- Housing wall of a camera head at the end of a robot's arm in a mine.
- Datum: the drum's axis and the middle of its length; forward is toward the window.
- Two end plates close it, 158 mm apart. Each has a spigot 164.8 mm across and 6 mm long, with an O-ring that seals on the drum's bore.
- Six tie rods inside pull the plates together.
- Underneath, a bracket inside the drum and a saddle outside clamp the wall between them with four M5 screws, 15.6 mm to each side and 15.6 mm ahead and behind. The saddle, 50 mm wide and 54 mm long, is hollowed to suit the drum and glued to it.
- Two 6.5 mm cables enter underneath, 56 mm behind the middle, through a rubber grommet for an 18 mm hole.
- The arm's wrist has little to spare: the drum may weigh 0.65 kg.
- Water, grit, knocks against rock.
- 12 a year.

Weight sets the wall. At 2.5 mm, a 165 mm bore and 158 mm of length, the drum weighs about 0.56 kg in 6061; a 5 mm wall would weigh 1.14.

So thin a wall is enough because little goes through it. The camera's weight passes from the inner bracket to the saddle by the four screws, which only squeeze the wall between two matching curves. The tie rods press the plates on to its ends. Knocks are the exception: a sharp rock can dent 2.5 mm of aluminium. The plates' spigots keep the ends round, where the O-rings seal.

The drum is turned inside and out, since both O-rings need a round, smooth bore. A chamfer of 0.5 mm at each end leads them in, and the outer edges have 0.3 mm.

All holes lie on the underside: four of 5.5 mm for the screws and one of 18 mm for the grommet. The top and sides stay whole where water falls while the head is upright. The arm can also tip it over, so the holes must be tight as well. The grommet seals its own, and the saddle's glue shuts the joint outside, but water can still follow the screws up to the joint between bracket and wall. Before the bracket is drawn down, a bead of sealant must go round each screw hole there. The tapped holes run right through the bracket's foot, so the screws also need thread locker to seal their threads.

It is powder-coated black, with the bore, both ends and the saddle's seat masked and left bare.

CAD program (FreeCAD, mm):

```python
"""Drum. The origin is the middle of its axis; z points forward and y up."""

import math

import FreeCAD as App
import Part
from FreeCAD import Vector

LEAD_IN = 0.5
STEM_PCD = 44
DRUM_D, DRUM_BORE, DRUM_L = 170, 165, 158
GROMMET_BACK = 56
GROMMET_HOLE = 18
CLEARANCE = {2.5: 2.9, 3: 3.4, 4: 4.5, 5: 5.5, 6: 6.6, 8: 9, 10: 11}


def drum_profile():
    """Half section in the XZ plane, with its corners chamfered."""
    inner, outer, end = DRUM_BORE / 2, DRUM_D / 2, DRUM_L / 2
    points = [
        (inner + LEAD_IN, -end),
        (outer - 0.3, -end),
        (outer, -end + 0.3),
        (outer, end - 0.3),
        (outer - 0.3, end),
        (inner + LEAD_IN, end),
        (inner, end - LEAD_IN),
        (inner, -end + LEAD_IN),
    ]
    points.append(points[0])
    return Part.Face(Part.makePolygon([Vector(x, 0, z) for x, z in points]))


def drum_hole(x, z, d, depth):
    """A hole that goes up from the lowest line of the drum."""
    return Part.makeCylinder(d / 2, depth, Vector(x, -DRUM_D / 2, z), Vector(0, 1, 0))


def drum_holes():
    holes = []
    for k in range(4):
        angle = math.radians(45 + 90 * k)
        x, z = STEM_PCD / 2 * math.cos(angle), STEM_PCD / 2 * math.sin(angle)
        holes.append(drum_hole(x, z, CLEARANCE[5], 6))
    holes.append(drum_hole(0, -GROMMET_BACK, GROMMET_HOLE, 4))
    return holes


drum = drum_profile().revolve(Vector(0, 0, 0), Vector(0, 0, 1), 360)
drum = drum.cut(drum_holes())

result = drum
Part.show(result)
```
